- Connects a robot's torch cable to its torch neck and passes on 350 A, shielding gas at 0.5 bar, and the welding wire in the middle.
- Datum: the block's middle, on the torch axis.
- Above: the cable's power pin, 10 mm across. Below: the neck's copper tube, also 10 mm. Each may go in 16 mm, and both must come out for service.
- Between them sits a wire guide of 7.9 mm diameter and 6.5 mm length. It rests on the tube and must not rise. Two flats on it, 5 mm apart, let the gas by into the tube's widened mouth.
- Each joint is sealed by a 10 × 1.5 mm O-ring.
- The block lies in insulating cups of 28 mm bore, 40 mm between floors.
- Tools up to 5 mm thick can reach in from one side only, at 15 mm above and below the middle, 8 mm off the axis on opposite sides. They pass through insulating sleeves of 8 mm outside diameter, which reach into the block and end 8.5 mm short of the axis, measured along the tool.
- 300 a year.

350 A needs pressed contact, not a sliding fit. Each end is therefore a clamp. A cross slit and a lengthwise slit, both 1 mm, free a jaw 10 mm long, and one M4 screw draws it shut. It grips about 300 mm², little more than 1 A/mm².

Brass C360 conducts well enough, is springy enough for the jaws, and turns and taps cleanly. The cross slit passes the axis by 7 mm and leaves 7 mm as the hinge. The screws sit 8 mm off the axis, just clear of the 10 mm sockets, and their heads lie in side pockets where the key comes in.

Slits leak, so the O-ring grooves lie inboard of them, 5.5 to 7.5 mm from the middle, in the part that stays whole. In between, an 8 mm bore holds the wire guide, and a step to 7 mm keeps it from rising and still lets gas by. The outside is 27.9 mm across and 40 mm long, to fill the cups.

The model, in FreeCAD:

```python
"""Power block."""

import FreeCAD as App
import Part
from FreeCAD import Vector

LEAD = 0.5
GLUE_GAP, SLIT = 0.2, 1  # on the diameter; the width of a slitting saw
CLEARANCE = {2: 2.4, 3: 3.4, 4: 4.5, 5: 5.5, 6: 6.6, 8: 9, 10: 11, 12: 13}
BLOCK_D = 28
BLOCK_L = 40
BLOCK_SOCKET = 16
KEY_SLEEVE = (8, 5, 15)
GAS_CORD = 1.5
GAS_GROOVE = (5.5, 7.5)
JAW_L, JAW_SCREW, JAW_BACK, JAW_SAWS = 10, (4, 8), 7, (32, 63)  # the screw's seat and offset; how far the cross slit passes the axis; saws along and across
NIPPLE_D = 8
NIPPLE_L = 6.5
CORE_D = 10
ORIGIN, X, Z = Vector(0, 0, 0), Vector(1, 0, 0), Vector(0, 0, 1)


def slit(way, at, saw):
    """What a slitting saw leaves when its middle is at the point."""
    return Part.makeCylinder(saw / 2, SLIT, at - way * (SLIT / 2), way)


def steps(start, *runs):
    """Rows for a stepped shaft or bore: each run is (diameter, the z where it ends)."""
    ends = [start] + [z for _, z in runs]
    return [point for (d, z), before in zip(runs, ends) for point in ((d, before), (d, z))]


def turn(rows):
    """Revolves rows of (diameter, z), from the foot up, closed along the axis; the seam lies on +y."""
    rim = [Vector(0, 0, rows[0][1]), *[Vector(d / 2, 0, z) for d, z in rows], Vector(0, 0, rows[-1][1])]
    section = Part.Face(Part.makePolygon(rim + rim[:1]))
    return section.revolve(ORIGIN, Z, 360).rotated(ORIGIN, Z, 90)


def both_ends(*shapes):
    """The shapes at the upper end, and the same turned over to the lower end."""
    return [*shapes, *[s.rotated(ORIGIN, X, 180) for s in shapes]]


BLOCK_MOUTH = [*steps(BLOCK_L / 2 - BLOCK_SOCKET, (CORE_D, GAS_GROOVE[0]), (CORE_D + 1.6 * GAS_CORD, GAS_GROOVE[1]), (CORE_D, BLOCK_L / 2 - LEAD)), (CORE_D + 2 * LEAD, BLOCK_L / 2)]
NIPPLE_BORE = steps(-BLOCK_MOUTH[0][1], (NIPPLE_D, NIPPLE_L - BLOCK_MOUTH[0][1]), (NIPPLE_D - 1, BLOCK_MOUTH[0][1]))

# the turned block, with its chamfered ends
barrel = Part.makeCylinder((BLOCK_D - 0.1) / 2, BLOCK_L - 2 * LEAD, Vector(0, 0, LEAD - BLOCK_L / 2))
chamfered = turn([(BLOCK_D - 0.1, BLOCK_L / 2 - LEAD), (BLOCK_D - 0.1 - 2 * LEAD, BLOCK_L / 2)])
piece = barrel.fuse(both_ends(chamfered))
piece = piece.cut([*both_ends(turn(BLOCK_MOUTH)), turn(NIPPLE_BORE)])

# key sleeves, clearance holes and threads
screw_d = 4
middle = Vector(0, JAW_SCREW[1], (BLOCK_L - JAW_L) / 2)  # where the screw crosses the slit
sleeve = Part.makeCylinder((KEY_SLEEVE[0] + GLUE_GAP) / 2, BLOCK_D / 2 - JAW_SCREW[0], middle + X * JAW_SCREW[0], X)
clearance = Part.makeCylinder(CLEARANCE[screw_d] / 2, JAW_SCREW[0] + SLIT / 2, middle - X * (SLIT / 2), X)
thread = Part.makeCylinder(screw_d / 2, BLOCK_D / 2, middle - X * (SLIT / 2), -X)
piece = piece.cut(both_ends(sleeve))
piece = piece.cut(both_ends(clearance, thread))

# slits along and across
along = slit(X, Vector(0, CORE_D, (BLOCK_L + JAW_SAWS[0]) / 2 - JAW_L - 0.9 * SLIT), JAW_SAWS[0])
across = slit(Z, Vector(0, JAW_SAWS[1] / 2 - JAW_BACK, (BLOCK_L - SLIT) / 2 - JAW_L), JAW_SAWS[1])
piece = piece.cut(both_ends(along, across))

result = piece
Part.show(result)
```
